- Job: holds the rearmost right wing of a small solar robot, a panel that stands partly behind the end of the spine.
- From the floor under the waist, x is right, y to the tail, z up.
- The spine's right rail, a 2 mm rod, runs along y at x = 18.5, z = 75. Its outside is free from y = 49.6 to 75. A 2 mm tail bar crosses at y = 80, z = 75, where the spine ends.
- Panel 66 x 37 mm, 10 g; middle of its back at (49.0, 102.5, 73.6). Length outward, swept back 43.5°, drooping 17.5°, rolled 12° with the rear edge up. Bedded in silicone.
- A locator under it, 31.8 mm wide and reaching 30.4 mm outward from the panel's middle, needs 0.3 mm of play.
- 1 N at the middle of the tip edge must leave no set.
- A mirrored wing needs the space left of x = 3.
- Visible, dry; 10 a year.

Only the front leg of this wing can reach the rail. The panel's rear inner corner hangs about 15 mm behind the tail bar and 12 mm above it, so the rear leg becomes a stalk that drops to the tail bar.

I bend both legs and the loop from one 1.6 mm stainless wire. The front end lies along the rail for about 15 mm after its bend, for a long brazed lap. The stalk touches the tail bar from behind at about x = 7 and runs 2 mm on, so that braze can wrap the crossing.

Under the panel the wire's centre lies 1.5 mm inside the edge, which gives the locator its 0.3 mm.

The tip is 79 mm from the front lap in plan. With 1 N on that leg alone, the stress is 79 / 0.40 = 197 MPa, just under the annealed yield of 205 MPa; the stalk's share makes up for the panel's own weight.

Four corners have a 2 mm centreline radius. The stalk's has 4.5 mm, for a softer curve in plain sight.

The part in CadQuery (millimetres):

```python
"""Right tail hoop."""

import math
import cadquery as cq

MAIN_D, WIRE_D = 2.0, 1.6
WIRE_BEND = 2.0
LAP = (MAIN_D + WIRE_D) / 2
RAIL_X, RAIL_Z = 18.5, 75.0
TAIL_Y = 80.0
PANEL_L, PANEL_W = 66.0, 37.0
WING = ((49.0, 102.5, 73.6), (43.5, 17.5, 12.0))  # middle of the right panel's back; its sweep, droop and roll
HOOP_INSET = 1.5  # each hoop runs under its panel's rim
STALK_OUT = 6.0
REAR_LAP, LAP_GAP = (32.0, 66.5), 0.4
STALK_X, STALK_BEND, OVERRUN = 6.0, 4.5, 2.0


def wing_place():
    """A wing panel's back; its x runs outward along the panel."""
    middle, (sweep, droop, roll) = WING
    return (
        cq.Location(middle)
        * cq.Location((0, 0, 0), (0, 0, 1), sweep)
        * cq.Location((0, 0, 0), (0, 1, 0), droop)
        * cq.Location((0, 0, 0), (1, 0, 0), roll)
    )


def under_wing(along, edge):
    """A hoop's centre under a long edge of a right panel: edge -1 is the front one."""
    point = (along, edge * (PANEL_W / 2 - HOOP_INSET), -WIRE_D / 2)
    return cq.Vector(*(wing_place() * cq.Location(point)).toTuple()[0])


def beside_rail(*ys):
    """A hoop's centre where it is lapped on the outside of the right rail."""
    return [cq.Vector(RAIL_X + LAP, y, RAIL_Z) for y in ys]


def under_bar(start, x, bar_y, gap):
    """The end of a wire that comes from start, touches a cross bar of the spine from behind, slightly below its middle, and runs on a little."""
    dy, dz = bar_y - start.y, RAIL_Z - start.z
    reach = math.hypot(dy, dz)
    angle = math.atan2(dz, dy) - math.copysign(math.asin(gap / reach), dy)
    run = math.sqrt(reach**2 - gap**2) + OVERRUN
    return cq.Vector(x, start.y + run * math.cos(angle), start.z + run * math.sin(angle))


def hoop_path():
    """Round under one wing, from its front root to its rear one."""
    inner, middle = -PANEL_L / 2, sum(REAR_LAP) / 2
    first = under_wing(inner - HOOP_INSET, -1)
    tips = [under_wing(PANEL_L / 2 - HOOP_INSET, edge) for edge in (-1, 1)]
    stalk = under_wing(inner - STALK_OUT, 1)
    return [*beside_rail(middle + LAP_GAP, REAR_LAP[1]), first, *tips, stalk, under_bar(stalk, STALK_X, TAIL_Y, LAP)]


def rounded_path(points, radii):
    """A wire through the points, with each inner corner rounded to its radius."""
    edges, start = [], points[0]
    for before, corner, after, radius in zip(points, points[1:], points[2:], radii):
        back, ahead = (before - corner).normalized(), (after - corner).normalized()
        trim = radius / math.tan(back.getAngle(ahead) / 2)
        arc_start, arc_end = corner + back * trim, corner + ahead * trim
        edges.append(cq.Edge.makeLine(start, arc_start))
        edges.append(cq.Edge.makeTangentArc(arc_start, back * -1, arc_end))
        start = arc_end
    edges.append(cq.Edge.makeLine(start, points[-1]))
    return cq.Wire.assembleEdges(edges)


points = hoop_path()
d = WIRE_D
# The last corner is the stalk's, which curves more gently.
radius = [WIRE_BEND] * (len(points) - 3) + [STALK_BEND]

centre = rounded_path(points, radius)
section = cq.Plane(origin=points[0], normal=points[1] - points[0])
result = cq.Workplane(section).circle(d / 2).sweep(cq.Workplane(obj=centre), transition="transformed")
```
